A robot vacuum's main roller has two rows of bristles. Between them go two flexible blades that beat rugs and flick crumbs toward the suction throat. Please design the blade.

All radii are from the roller's axis.

1. The plastic core has a radius of 10.5 mm. Each blade has a straight groove along it, 1.2 mm wide and 148.8 mm long, closed at both ends, with its floor at 8.3 mm.
2. The hard floor is at 18 mm, where the bristles touch. The blade must not slap on it.
3. The tunnel round the roller has a radius of 20 mm.
4. The roller turns at 1,250 rpm, and the blade must stay in without further pieces.
5. It meets grit, damp and hair for years, and must spring back after bending.
6. We need 1,000,000 a year.

This can be a plain rubber strip, cut from sheet with a steel-rule die: the groove gives it all the shape it needs. EPDM stays springy and stands damp and ageing.

The strip is 1.5 mm thick, so the 1.2 mm groove squeezes it by a fifth and holds it by friction. The pull on it is small. A 2.3 g blade with its middle at 12.9 mm feels 0.0023 × 131² × 0.0129 = 0.51 N at full speed.

It is 8.7 mm deep. Unsqueezed, that would take it from the groove's floor to a radius of 17 mm. But squeezed rubber keeps its volume, and between closed ends it can only move outward: the groove, 2.2 mm deep, holds just 2.2 × 1.2 / 1.5 = 1.76 mm of the strip. The other 6.94 mm stands free and reaches 17.44 mm. The tip is thus 0.56 mm short of a hard floor but well into the pile of a rug, and the free part can bend over a pebble. A strip 9.2 mm deep, which unsqueezed would end at 17.5 mm, would reach 17.94 mm in the groove. It would clear a hard floor by only 0.06 mm, which is less than die-cut strips vary, and some would slap. The length of 148.8 mm fills the groove, so its closed ends stop the blade from creeping sideways.

The model, in CadQuery:

```python
"""Roller blade, drawn flat and unsqueezed: X runs along the roller, Y is the blade's depth and Z its thickness.
The origin is the middle of the lower face, not the roller's axis."""

import cadquery as cq

ROLLER_R = 18
ROLLER_Y = (-80.3, 71.5)
SEAT_R = 8.3
BLADE_T = 1.5

ROLLER_HALF = (ROLLER_Y[1] - ROLLER_Y[0]) / 2
STRIP_END = ROLLER_HALF - 1.5
BLADE_SIZE = (2 * STRIP_END, ROLLER_R - 1 - SEAT_R)  # the groove's squeeze moves the tip 0.44 outward, to 0.56 short of the floor

result = cq.Workplane("XY").rect(*BLADE_SIZE).extrude(BLADE_T)
```
